Five sensors and a door switch have their leads under the base plate of a benchtop robot. The leads hang free there and would be caught when the machine is carried or slid. They need a cover.

All leads go up through one hole in the plate, our datum; x is forward, y to the right, in mm. The sensors are at (−32, 292), (−32, 427), (29, 334), (50, 154) and (59, 465). Each stands 10 mm out of the plate's flat underside, and its 2.5 mm lead turns away below it. The switch's 4 mm lead leaves forward at y = 313.5, in a groove 5 mm deep in the underside, from x = 63 to 158.

The machine stands on 25 mm feet. Leads must stay accessible for service from below. Some ethanol may run down. 200 a year.

One long channel covers all five sensors and the lead hole. It is 1.5 mm steel, laser cut, bent four times into a hat section and zinc plated afterwards, so that the cut edges are coated too.

Inside it is 125 mm wide, from x = −50 to 75, and 17.5 mm deep. The sensors take 10 mm of that depth, which leaves 7.5 mm for their leads to turn. Outside it is 19 mm deep and stays 6 mm off the bench. It is 540 mm long and runs 25 mm past the lead hole and 50 mm past the last sensor; the ends are open.

The front wall crosses the switch's groove 12 mm after its start. The lead rises into the groove inside the duct and passes over the flange, so the sheet needs no notch.

The flanges point outward, where six M4 screws can be reached from below.

The part in CadQuery (millimetres):

```python
"""Wire duct, as mounted, z up. The lead hole is at x = 320, y = 175; the plate's underside is at z = -32."""

import cadquery as cq

CLEAR = {2: 2.4, 2.5: 2.9, 3: 3.4, 4: 4.5, 5: 5.5}

BASE_T = 32
SHEET = 1.5
DUCT_X, DUCT_Y, DUCT_H, DUCT_LIP = (270, 395), (150, 690), 17.5, 16  # a cover over the leads of sensors and switch, under the base
DUCT_SCREWS = [(x, y) for x in (DUCT_X[0] - 10, DUCT_X[1] + 10) for y in (175, 400, 625)]

(x0, x1), top, low = DUCT_X, -BASE_T, -BASE_T - DUCT_H


def bends(*levels):
    """Picks the edges at the bends that lie at the given heights."""
    return lambda e: (
        x0 - 2 * SHEET < e.Center().x < x1 + 2 * SHEET
        and any(abs(e.Center().z - z) < 0.01 for z in levels)
    )


duct = (
    cq.Workplane("XZ", origin=(0, DUCT_Y[0], 0))
    .polyline([
        (x1 + DUCT_LIP, top),
        (x1, top),
        (x1, low),
        (x0, low),
        (x0, top),
        (x0 - DUCT_LIP, top),
        (x0 - DUCT_LIP, top - SHEET),
        (x0 - SHEET, top - SHEET),
        (x0 - SHEET, low - SHEET),
        (x1 + SHEET, low - SHEET),
        (x1 + SHEET, top - SHEET),
        (x1 + DUCT_LIP, top - SHEET),
    ])
    .close()
    .extrude(-(DUCT_Y[1] - DUCT_Y[0]))
)

# Inside of the bends, then the outside
duct = duct.edges("|Y").filter(bends(top - SHEET, low)).fillet(SHEET)
duct = duct.edges("|Y").filter(bends(top, low - SHEET)).fillet(2 * SHEET)

screws = (
    cq.Workplane("XY", origin=(0, 0, top))
    .pushPoints(DUCT_SCREWS)
    .circle(CLEAR[4] / 2)
    .extrude(-SHEET)
)

result = duct.cut(screws)
```
